- Turned by hand to open and shut the drain at the front of a water bath.
- Datum: the case's front face, on the valve's axis; the axis is 37 mm above the bench.
- The valve's stem ends in a knurl 6 mm across, from 8 to 13.4 mm out when shut. It moves a further 3 mm out over three turns.
- A hexagon 19 mm across flats stands 7 mm out from the face and does not turn. It should be partly hidden.
- A yellow marking disc, 24.6 mm across and 0.8 mm thick, is to sit flush in the front.
- Torque: up to 0.2 N m, sometimes with wet hands.
- Must not rub on the case or the hexagon.
- 3,000 needed a year.

At 0.2 N m, a 28 mm knob asks for 14 N at its rim, which fingers can give. The rim is smooth, so the grip with wet hands is to be tried.

I mould it in ABS as a shell with walls of about 2 mm, so the front does not sink. It runs from 4.5 to 14.5 mm out from the case. The skirt therefore covers 2.5 mm of the hexagon when shut, and passes its corners with about 1 mm of room.

A hub 5.7 mm long has a 5.93 mm bore, pressed onto the 6 mm knurl. That needs no screw, but it makes removal hard.

The recess in the front is 0.8 mm deep for the marking disc, which also hides the end of the stem. All walls except the hub's bore taper along the axis, and the mould opens in one direction without side cores. The front edge is rounded by 0.6 mm.

The model, in CadQuery:

```python
"""Knob."""

import cadquery as cq

KNOB_D = 28
KNOB_H = 10
KNOB_GAP = 4.5
CAP_D = 24.6
CAP_T = 0.8
KNURL_D = 6
BONNET_H = 7

HUB_Z = BONNET_H + 1

r, face, bore = KNOB_D / 2, KNOB_GAP + KNOB_H, KNURL_D / 2 - 0.035

knob = (
    cq.Workplane("XZ")
    .polyline([
        (r, KNOB_GAP), (r - 0.2, face), (CAP_D / 2 + 0.25, face), (CAP_D / 2 + 0.2, face - CAP_T),
        (bore, face - CAP_T), (bore, HUB_Z), (4.8, HUB_Z),
        (4.9, face - 2.8), (r - 2.1, face - 2.8), (r - 1.9, KNOB_GAP),
    ])
    .close()
    .revolve(360, (0, 0), (0, 1))
)
knob = knob.edges(">Z").edges(cq.selectors.RadiusNthSelector(-1)).fillet(0.6)
knob = knob.edges(cq.selectors.BoxSelector((-1, -1, face - 2.9), (1, 1, face - 2.7))).fillet(0.5)

result = knob
```
